A laboratory hose of 8 mm bore has to be pushed onto the end of a water manifold. Your part is the connection between them.

The manifold is a tube of stainless 304, 20 mm outside and 17 mm inside, cut square; that cut is the datum. A nipple crosses the tube 26 mm inside it, so keep within 20 mm there. Outside, the part may be 40 mm long, in line with the tube and no wider than it. The tube's other fittings are torch brazed, and this one may go in with them.

It passes 3 l/min of water at 1 bar and is leak tested at 3 bar. The hose is pulled off and changed now and then, but mustn't slip off by itself. 600 pieces a year, two to a unit.

The hose's bore sets the outside and the flow sets the inside. Turned in one piece from 20 mm bar of stainless 304, the part has no joint besides the one at the tube.

The barb is 18 mm long, with three teeth at 6 mm. Their crests are 9.6 mm, so they stretch the 8 mm hose by a fifth. Each tooth slopes gently toward the tip, so the hose slides on, and falls steeply behind the crest, so it holds against a pull.

The through bore is 6 mm: at 3 l/min the water runs at 1.8 m/s, and about 1 mm of wall is left at the roots.

At the tube, a 16.9 mm spigot goes in 6 mm with 0.05 mm all round for filler. A collar 2 mm thick and 20 mm wide stops it against the cut end.

The model, in CadQuery:

```python
"""Pipe inlet."""

import cadquery as cq

PIPE_D = 20
PIPE_WALL = 1.5
BRAZE_GAP = 0.1
PLUG_IN = 6
PLUG_HEAD = 2
BARB_TOOTH = 6
BARB_TEETH = 3
FEED_BORE, FEED_CREST, FEED_WAY = 8, 9.6, 6  # the two inlets take laboratory hose of 8 bore
BARB_L = BARB_TOOTH * BARB_TEETH


def barb(z, bore, crest):
    """Hose teeth from z upward."""
    teeth = [(r, z + i * BARB_TOOTH + h) for i in range(BARB_TEETH) for r, h in ((bore / 2, 0.5), (crest / 2, 1.4), (crest / 2, 1.8))]
    return [(bore / 2, z), *teeth, (bore / 2 - 0.1, z + BARB_L)]


SPIGOT_R = PIPE_D / 2 - PIPE_WALL - BRAZE_GAP / 2
PIPE_PLUG_PROFILE = [(SPIGOT_R - 0.5, -PLUG_IN), (SPIGOT_R, 0.5 - PLUG_IN), (SPIGOT_R, 0), (PIPE_D / 2, 0), (PIPE_D / 2, PLUG_HEAD)]
PIPE_INLET_PROFILE = PIPE_PLUG_PROFILE + barb(PLUG_HEAD, FEED_BORE, FEED_CREST)

result = (
    cq.Workplane("XZ")
    .polyline([(FEED_WAY / 2, -PLUG_IN), *PIPE_INLET_PROFILE, (FEED_WAY / 2, PLUG_HEAD + BARB_L)])
    .close()
    .revolve(360, (0, 0), (0, 1))
)
```
